- This gear drives the hollow input shaft of a robot's base reducer, 400 a year.
- Driving pinion: module 2, 27 teeth, 20°, 18 mm wide, at a centre distance of 99 mm. The reduction wanted is 2.67:1.
- Input shaft: flange 112 mm across with six M6 threads on a 98 mm circle, 10 mm deep. A spigot of 80 mm stands 6 mm out of it. Cables pass through the middle.
- Room from the flange's face: 186 mm across and 19 mm deep, screw heads included.
- Load: 29 N m at peak in both directions, up to 1,580 rpm, in oil.
- Play between the teeth: about 0.08 mm, as it shows at the end of a long arm.

At 99 mm and 2.67:1 the wheel has 72 teeth of module 2. The peak force on them is 29 / 0.072 = 400 N. Teeth 14 mm wide bear it at about 400 / (14 × 2 × 0.43) = 33 MPa in the root, so wear and accuracy decide the material: 16MnCr5, turned, hobbed, case-hardened and honed. Each tooth is cut 0.04 mm thin, which is this wheel's half of the play.

The wheel is a flat ring with an 80 mm bore. The bore sits on the shaft's spigot, which centres the teeth, and leaves the middle free for cables.

Six screws hold it to the flange. With 14 mm of wheel, only 5 mm of room is left, and an M6 head is 6 mm high. So the heads lie in counterbores, 11 mm across and 6.5 mm deep, with 7.5 mm of steel under them.

The model, in FreeCAD:

```python
"""A1 wheel."""

import math
import FreeCAD as App
import Part
from FreeCAD import Vector

Z = Vector(0, 0, 1)
LEAD_IN = 0.5
BACKLASH = 0.02  # in modules, off each gear of a pair; the flanks are honed after hardening

module, teeth, width = 2, 72, 14
tip_d = module * (teeth + 2)
bore_d = 80
hole_d, sink_d, sink_depth = 6.6, 11, 6.5  # M6 clearance, counterbored
hole_circle, hole_count = 98, 6


def polar(r, angle):
    return Vector(r * math.cos(math.radians(angle)), r * math.sin(math.radians(angle)), 0)


def half_section(points):
    """(radius, z) points as a face to revolve about Z."""
    points = [Vector(r, 0, z) for r, z in points]
    return Part.Face(Part.makePolygon(points + points[:1]))


def toothed(module, teeth):
    """The involute outline of a 20 degree spur gear, a tooth on +x."""
    pitch, angle = module * teeth / 2, math.radians(20)
    base, root, tip = pitch * math.cos(angle), pitch - 1.25 * module, pitch + module + 0.05

    def involute(r):
        a = math.acos(base / r)
        return math.tan(a) - a

    def half(r):
        return math.degrees(module * (math.pi / 2 - BACKLASH) / (2 * pitch) + involute(pitch) - involute(r))

    def flank(a, s):
        curve = Part.BSplineCurve()
        curve.interpolate([polar(r, a + s * half(r)) for r in radii])
        return curve.toShape()

    def arc(r, a0, a1):
        return Part.Arc(polar(r, a0), polar(r, (a0 + a1) / 2), polar(r, a1)).toShape()

    # the root circle lies outside the base circle, so the flanks are involute all the way down
    radii = [root + (tip - root) * f for f in (0, 0.15, 0.4, 0.7, 1)]
    step, edges = 360 / teeth, []
    for k in range(teeth):
        a = k * step
        edges += [
            flank(a, -1),
            arc(tip, a - half(tip), a + half(tip)),
            flank(a, 1),
            arc(root, a + half(root), a + step - half(root)),
        ]
    return Part.Face(Part.Wire(edges))


r_out, r_in = tip_d / 2, bore_d / 2
blank = half_section([
    (r_out - LEAD_IN, 0),
    (r_out, LEAD_IN),
    (r_out, width - LEAD_IN),
    (r_out - LEAD_IN, width),
    (r_in + LEAD_IN, width),
    (r_in, width - LEAD_IN),
    (r_in, LEAD_IN),
    (r_in + LEAD_IN, 0),
]).revolve(Vector(0, 0, 0), Z, 360)
blank.rotate(Vector(0, 0, 0), Z, 180 / teeth)  # keeps the seam in a tooth gap

for k in range(hole_count):
    p = polar(hole_circle / 2, 360 * k / hole_count)
    blank = blank.cut(Part.makeCylinder(hole_d / 2, width + 2, p - Z))
    blank = blank.cut(Part.makeCylinder(sink_d / 2, sink_depth + 1, p + Z * (width - sink_depth)))

gear = toothed(module, teeth)
gear.translate(Vector(0, 0, -1))
gear = gear.extrude(Vector(0, 0, width + 2))

result = blank.common(gear)
Part.show(result)
```
